We need 60 of these a year, one for each spin coater. The part closes the lower end of an upright spindle housing and keeps the lower bearing from being pushed out.

- The bearing's outer ring is 42 mm in diameter with 0.6 mm rounded edges. Its lower face is flush with the housing's end.
- The housing's end is aluminium, flat from 43 to 64 mm in diameter, and may be tapped.
- A lock nut of 32 mm diameter reaches 10 mm down from that face and turns at up to 6,000 rpm.
- A pulley begins 13 mm below the face.
- The finished housing is lowered through a 66 mm hole, this end first.
- A spring lifts the shaft with 75 N, so the bearing normally rests on a shoulder above it. The part takes over when somebody presses harder on the chuck.

A flat ring does this job. Its 36 mm bore clears the spinning lock nut by 2 mm all round and still reaches 2.4 mm inward from the outer ring's rounded edge. The outside is 65 mm, which passes the 66 mm hole with 0.5 mm to spare on each side.

It is turned and parted from 6061 bar, then anodised. At 60 a year a lathe needs no tooling for it beyond a drilling jig.

Four countersunk M4 screws sit on a 54 mm circle, near the middle of the housing's end face, so their threads have metal on both sides. The ring is 5 mm thick. The countersinks take 2.2 mm of that and leave 2.8 mm under the heads. With the heads flush, 8 mm remain to the pulley.

CAD program (build123d, mm):

```python
"""Bearing cap. Its origin is on the spindle's axis, in the lower face, where the screw heads sit; z points up, and the face at z = 5 meets the housing's end."""

import math
from build123d import *

CX, CY = -10, -15  # axis of bowl, spindle and lid
LOWER_BEARING_Z = 96
HOUSING_D = 66
HOUSING_BORE = 36
END_BOLTS = 54
CAP_T = 5
CLEAR = {3: 3.4, 4: 4.5, 5: 5.5, 6: 6.6, 8: 9, 10: 11}
SUNK_HEAD = 2.24  # ISO 10642, times the thread


def polar(radius, angle):
    return radius * math.cos(math.radians(angle)), radius * math.sin(math.radians(angle))


def on_axis(z):
    return Pos(CX, CY, z)


def round_axis(radius, angle, z):
    return on_axis(z) * Pos(*polar(radius, angle))


FLIP = Rot(180, 0, 0)
CAP_SCREWS = [round_axis(END_BOLTS / 2, turn, LOWER_BEARING_Z - CAP_T) * FLIP for turn in range(45, 360, 90)]


def outline(points, plane=Plane.XY):
    """A closed outline through the points; a third number rounds that corner."""
    with BuildSketch(plane) as sketch:
        Polygon(*[point[:2] for point in points], align=None)
        for x, y, radius in [point for point in points if len(point) == 3]:
            fillet(sketch.vertices().sort_by_distance((x, y, 0))[0], radius)
    return sketch.sketch


def section(points, base=0):
    """Half the section of a round piece, as radius and height; the height `base` is the piece's origin."""
    return outline([(r, z - base, *corner) for r, z, *corner in points], Plane.XZ)


def ring(inner, outer):
    with BuildSketch() as sketch:
        Circle(outer / 2)
        Circle(inner / 2, mode=Mode.SUBTRACT)
    return sketch.sketch


def cut_at(piece_at, places, profile, below=0):
    """Cuts a round hole of that half section under each place, out of the piece in hand, which stands at piece_at."""
    with BuildPart() as hole:
        revolve(section(profile), axis=Axis.Z)
    with Locations(*[piece_at.inverse() * place * Pos(0, 0, -below) for place in places]):
        add(hole.part, mode=Mode.SUBTRACT)


def countersunk(piece_at, places, d, depth):
    head, hole = SUNK_HEAD * d / 2, CLEAR[d] / 2
    cut_at(piece_at, places, [(0, 0), (head, 0), (hole, hole - head), (hole, -depth), (0, -depth)])


with BuildPart() as cap:
    extrude(ring(HOUSING_BORE, HOUSING_D - 1), amount=CAP_T)
    countersunk(on_axis(LOWER_BEARING_Z - CAP_T), CAP_SCREWS, 4, CAP_T)

result = cap.part
```
